A hinged sandwich toaster needs the outer shell of its lid, with the upper handle. Positions in mm (x, y back, d outward from the hot plates' meeting plane), from the plates' centre.

- Hot plate resting at d 8.5: screws at (±43, 66.5), tabs at (±83, -66.5).
- Heater on its back, 310 °C, out to d 18.3, in a loop 157 x 61 overall.
- Handle cover: screws at (±83, -79) and (±33.5, -123.5), d 5.2; its beams bear at (±50, -116), d 4.9.
- Latch: 4 mm trunnions on the axis y -130, d 7, out to x ±21.7; 36.6 wide between them. It swings 90°, and its pull loads the handle with 100 N.
- Two signal lenses, 7.4 mm, at (±13, -52), with 10 mm flanges seated at d 21; holder screw midway, d 19.8.
- Lamp leads in a 3.5 mm sleeve cross the heater and must keep clear of it.
- Leads from the base come round the hinge in a wire guard, 7.5 mm across, that ends at (28, 67), d 16.5; the earth tag is on the plate at (-32, 66.5), d 8.5 (x to the right, seen from the plates).
- Base: rear edge slopes 70° through the hinge axis (y 74, d 0). The lid must rest just past upright.
- Yearly need: 200,000.

Heat settles the material: phenolic, compression moulded, 2.2 mm thick with 1° of draft. The roof is a shallow dome, 33.5 mm deep at its crown, which leaves about 7 mm of air over the heater's corners.

The handle is part of the shell. Each root carries 50 N at about 51 mm, or 2.6 N·m, so a flat across the dome's inside thickens the wall there to 5 mm without a step.

The latch turns in a notch 37 mm wide. Its seats are open toward the rim, so the mould's core forms them and the latch is simply laid in; the cover shuts them. The rear edge slopes at 31°, which with the base's 70° stops the lid at 101°.

The lens holes widen slightly at their seats. Two forks on the roof grip the lamp leads' sleeve about 7 mm above the heater. All screws cut their own thread in bosses that draw straight from the mould.

The part in CadQuery (millimetres):

```python
"""Lid shell, drawn rim up: z = 0 is the plates' meeting plane, and d runs along -z. MEET_Z is only a depth past the roof."""

import cadquery as cq
from math import radians, sqrt, tan

MEET_Z = 50
HINGE_Y = 74
FACE, SKIRT, DOME, DOME_R, DOME_Y = 1, 8.5, 33.5, 520, 10
REAR, EAR_Y, STOP, GUARD_X, RELIEF = 87, 63, 31, 28, 9.5
WALL, DRAFT, PLAY = 2.2, 1, 0.2
FRONT_R, FRONT_Y, SIDE_R, CORNER_R, EDGE_R = 113.5, -27, 1200, 6, 3.5
GRIP_R, HOLE_R, HOLE_Y, HOLE_END_R = 91.5, 130, -81, 13.5
STEP_Y, SIDE_GAP, EAR_GAP, EAR_R = -62.6, 1, 0.5, 2.5
NOTCH_X, NOTCH_Y = 18.5, -124
ROOT_SCREW, GRIP_SCREW = (83, -79), (33.5, -123.5)
HANDLE_SCREWS = [(side * x, y) for side in (-1, 1) for x, y in (ROOT_SCREW, GRIP_SCREW)]
SEAT_DEPTH = 2.4
COVER_BOSS_D = 9.5
COVER_BOSS_H = 4.2
BOSS_D = 7
PILOT_D = 2.5
CHIP_ROOM = 1.4
HANDLE_SCREW_L, PLATE_SCREW_L = 8, 13
SCREEN_Y, RIB_T, RIB_DEPTH, RIB_DRAFT = 59, 1.4, 22, 0.6  # a screen keeps fingers from the terminals
WINDOW_OFF, WINDOW_W, WINDOW_H, EARTH_WINDOW_X, EARTH_WINDOW_W, EARTH_WINDOW_H = 3, 17, 11, -22, 29, 5.5
RELIEF_W = 48
ROOT_X, ROOT_Y, ROOT_T = 75, -80, 5  # the roots of the handles
GROOVE_Y, GROOVE_W, GROOVE_DEPTH = -17, 4, 0.9
VENT_X, VENT_Y, VENT_D = 96.5, 69, 5.5
LATCH_Y = -130
LATCH_DEPTH = 7
TRUNNION_D = 4
FINGER_DEPTH = LATCH_DEPTH - (TRUNNION_D + PLAY) / 2
BEAM_POST = (50, -116)
CAST_DRAFT = 3
LUG_Y = 66.5
LUG_H = 5
FIX_X = 43
TAB_X = 83
TAB_Y = -66.5
PEG_D = 5
LAMP_X = 13
LAMP_Y = -52
LAMP_SEAT = 21
LENS_D = 7.4
LENS_H = 10.2
LENS_T = 1.2
HOLDER_T = 2
GUIDE_FRONT_Y = -39.5
GUIDE_REAR_Y = -14
GUIDE_REAR_DEPTH = 22
GUIDE_SLOT = 3.6


def level(depth):
    return cq.Workplane("XY", origin=(0, 0, -depth))


def slope(angle):
    return tan(radians(angle))


def pair(x, *rest):
    return [(-x, *rest), (x, *rest)]


def drafted(profile, inset):
    """A solid from the rim down to MEET_Z, the inset of its profile growing with the draft."""
    rim = profile(inset).val()
    foot = profile(inset + MEET_Z * slope(DRAFT)).val().moved(cq.Location((0, 0, -MEET_Z)))
    return cq.Workplane(obj=cq.Solid.makeLoft([rim, foot], True))


def cones(points, depth, top_r, foot_r, height):
    """Cones that hang down from a depth."""
    cone = cq.Solid.makeCone(top_r, foot_r, height, cq.Vector(0, 0, 0), cq.Vector(0, 0, -1))
    return level(depth).pushPoints(points).eachpoint(lambda loc: cone.moved(loc), True)


def posts(points, depth, d):
    return cones(points, depth, d / 2, d / 2 + MEET_Z * slope(DRAFT), MEET_Z)


def hand_hole(grow):
    """A crescent with round ends."""
    grip_reach, hole_reach = GRIP_R - HOLE_END_R, HOLE_R + HOLE_END_R
    hole_centre = HOLE_Y + HOLE_R
    gap = hole_centre - FRONT_Y
    # centre of the round end, from the centre of the grip's arc
    y = (grip_reach ** 2 + gap ** 2 - hole_reach ** 2) / (2 * gap)
    x = sqrt(grip_reach ** 2 - y ** 2)
    outer, inner = (GRIP_R + grow) / grip_reach, (HOLE_R - grow) / hole_reach
    outer_x, outer_y = x * outer, FRONT_Y + y * outer
    inner_x, inner_y = x * inner, hole_centre + (y - gap) * inner
    return (
        cq.Workplane("XY")
        .moveTo(-outer_x, outer_y)
        .threePointArc((0, FRONT_Y - GRIP_R - grow), (outer_x, outer_y))
        .tangentArcPoint((inner_x, inner_y), relative=False)
        .threePointArc((0, HOLE_Y + grow), (-inner_x, inner_y))
        .tangentArcPoint((-outer_x, outer_y), relative=False)
        .close()
    )


def outline(inset):
    """A shell seen from above: a round front, gently bowed sides and a straight back."""
    x = FRONT_R - inset
    side_centre = FRONT_R - SIDE_R
    run = REAR - CORNER_R - FRONT_Y
    reach = sqrt((SIDE_R - CORNER_R) ** 2 - run ** 2)
    corner_x = side_centre + reach
    scale = (SIDE_R - inset) / (SIDE_R - CORNER_R)
    side_x, side_y = side_centre + reach * scale, FRONT_Y + run * scale
    return (
        cq.Workplane("XY")
        .moveTo(-x, FRONT_Y)
        .threePointArc((0, FRONT_Y - x), (x, FRONT_Y))
        .tangentArcPoint((side_x, side_y), relative=False)
        .tangentArcPoint((corner_x, REAR - inset), relative=False)
        .lineTo(-corner_x, REAR - inset)
        .tangentArcPoint((-side_x, side_y), relative=False)
        .tangentArcPoint((-x, FRONT_Y), relative=False)
        .close()
    )


def root_flat():
    """A flat across the inside of the dome thickens the wall smoothly toward the root of the handle."""
    centre, run = cq.Vector(0, DOME_Y, DOME_R - DOME), ROOT_Y - DOME_Y
    way = cq.Vector(ROOT_X, run, -sqrt(DOME_R ** 2 - ROOT_X ** 2 - run ** 2)).normalized()
    plane = cq.Plane(origin=centre + way * (DOME_R - ROOT_T), normal=way)
    return cq.Workplane(plane).circle(ROOT_X).extrude(2 * ROOT_T)


def tub(inset):
    """A shell's outer body or, with an inset, the room in it."""
    ball = (
        cq.Workplane("XY")
        .sphere(DOME_R - inset)
        .rotate((0, 0, 0), (0, 1, 0), -90)
        .translate((0, DOME_Y, DOME_R - DOME))
    )
    body = drafted(outline, inset).intersect(ball).cut(drafted(hand_hole, inset))
    if inset == WALL:
        body = body.cut(root_flat()).cut(root_flat().mirror("YZ"))
    walls = body.faces().filter(lambda face: abs(face.normalAt().z) < 0.5).edges().vals()
    dome = body.faces().filter(lambda face: face.normalAt().z < -0.5)
    body = dome.edges().filter(lambda edge: any(edge.isSame(wall) for wall in walls)).fillet(EDGE_R - inset)
    # The latch notch. The bridge between it and the hand hole is solid.
    notch_y = NOTCH_Y + MEET_Z * slope(DRAFT) + (20 if inset else 0)
    notch = (
        level(MEET_Z)
        .center(0, notch_y - 25)
        .rect(2 * (NOTCH_X + inset + MEET_Z * slope(DRAFT)), 50)
        .extrude(MEET_Z, taper=DRAFT)
    )
    return body.cut(notch)


def above_rim():
    """All that lies above a shell's rim: high at the handle, low beside the plate, an ear at the hinge, then the lid stop."""
    side, reach = SKIRT + SIDE_GAP, REAR + 2 - HINGE_Y
    air = (
        cq.Workplane("YZ")
        .polyline([
            (-200, -FACE), (STEP_Y, -FACE), (STEP_Y + 0.5, -side), (EAR_Y - 0.5, -side), (EAR_Y, -EAR_GAP),
            (HINGE_Y + EAR_GAP / slope(STOP), -EAR_GAP), (HINGE_Y + reach, -reach * slope(STOP)),
            (200, -reach * slope(STOP)), (200, 60), (-200, 60),
        ])
        .close()
        .extrude(200, both=True)
        .edges(cq.selectors.NearestToPointSelector((0, EAR_Y - 0.5, -side)))
        .fillet(EAR_R)
    )
    relief = cq.Workplane("XY").center(0, REAR).rect(RELIEF_W, 4 * WALL).extrude(-RELIEF, taper=CAST_DRAFT)
    return air.union(relief)


def screw_bosses():
    """Place and depth of each boss that takes a screw, and how far this screw goes in."""
    bosses = [(x, y, FACE + COVER_BOSS_H, HANDLE_SCREW_L - COVER_BOSS_H + SEAT_DEPTH) for x, y in HANDLE_SCREWS]
    bosses += pair(FIX_X, LUG_Y, SKIRT, PLATE_SCREW_L - LUG_H)
    return bosses + [(0, LAMP_Y, LAMP_SEAT - LENS_T, HANDLE_SCREW_L - HOLDER_T)]


def fittings():
    """Bosses, posts and ribs inside a shell."""
    root = RIB_T + 2 * (MEET_Z - SKIRT) * slope(RIB_DRAFT)
    inner = (
        level(MEET_Z)
        .center(0, SCREEN_Y)
        .rect(2 * FRONT_R, root)
        .extrude(MEET_Z - SKIRT - 2 * SIDE_GAP, taper=RIB_DRAFT)
    )
    inner = inner.union(
        level(MEET_Z)
        .pushPoints(pair(FIX_X, SCREEN_Y + 20))
        .rect(root, 40)
        .extrude(MEET_Z - RIB_DEPTH, taper=RIB_DRAFT)
    )
    for x, width, height in ((GUARD_X + WINDOW_OFF, WINDOW_W, WINDOW_H), (EARTH_WINDOW_X, EARTH_WINDOW_W, EARTH_WINDOW_H)):
        window = cq.Workplane("XY").center(x, SCREEN_Y).rect(width, 5).extrude(-SKIRT - height, taper=DRAFT)
        inner = inner.cut(window)
    for x, y, depth, _ in screw_bosses():
        # the bosses at the handle's roots are stouter
        d = COVER_BOSS_D if (abs(x), y) == ROOT_SCREW else BOSS_D
        inner = inner.union(posts([(x, y)], depth, d))
    inner = inner.union(posts(pair(TAB_X, TAB_Y), SKIRT, PEG_D))
    inner = inner.union(cones(pair(LAMP_X, LAMP_Y), LAMP_SEAT, LENS_D - 1.5, LENS_D - 1, LENS_H + 2))
    inner = inner.union(posts(pair(*BEAM_POST), FINGER_DEPTH, PEG_D))  # the cover's beams bear on these
    # Two forks grip the lamp leads' sleeve against the roof, where it crosses the heater
    for y, depth in ((GUIDE_FRONT_Y, LAMP_SEAT - LENS_T - HOLDER_T), (GUIDE_REAR_Y, GUIDE_REAR_DEPTH)):
        inner = inner.union(
            level(DOME)
            .pushPoints(pair(GUIDE_SLOT - 0.3, y))
            .rect(GUIDE_SLOT, WALL + 0.2)
            .extrude(DOME - depth, taper=DRAFT)
        )
    return inner.intersect(tub(WALL / 2))


def shell():
    body = tub(0).cut(tub(WALL)).union(fittings())
    for x, y, depth, engaged in screw_bosses():
        body = body.cut(level(depth).center(x, y).circle(PILOT_D / 2).extrude(-engaged - CHIP_ROOM))
    return body


lid = shell().cut(above_rim())

# seats for the latch's trunnions
seat_r = TRUNNION_D / 2 + PLAY
lid = lid.cut(
    cq.Workplane("YZ", origin=(0, LATCH_Y, -LATCH_DEPTH))
    .moveTo(-seat_r, 0)
    .threePointArc((0, -seat_r), (seat_r, 0))
    .lineTo(seat_r + PLAY, LATCH_DEPTH)
    .lineTo(-seat_r - PLAY, LATCH_DEPTH)
    .close()
    .extrude(NOTCH_X + WALL + 1, both=True)
)

# a groove down each side
lid = lid.cut(
    level(DOME)
    .pushPoints(pair(FRONT_R + 2 - GROOVE_DEPTH - DOME * slope(DRAFT), GROOVE_Y))
    .rect(4, GROOVE_W + 1)
    .extrude(DOME, taper=DRAFT)
)

lid = lid.cut(cq.Workplane("XY").pushPoints(pair(VENT_X, VENT_Y)).circle(VENT_D / 2).extrude(-DOME))
lid = lid.cut(level(LAMP_SEAT).pushPoints(pair(LAMP_X, LAMP_Y)).circle(LENS_D / 2).extrude(-DOME))
lid = lid.cut(cones(pair(LAMP_X, LAMP_Y), LAMP_SEAT, LENS_D / 2 + PLAY, LENS_D / 2, 6.5))

result = lid
```
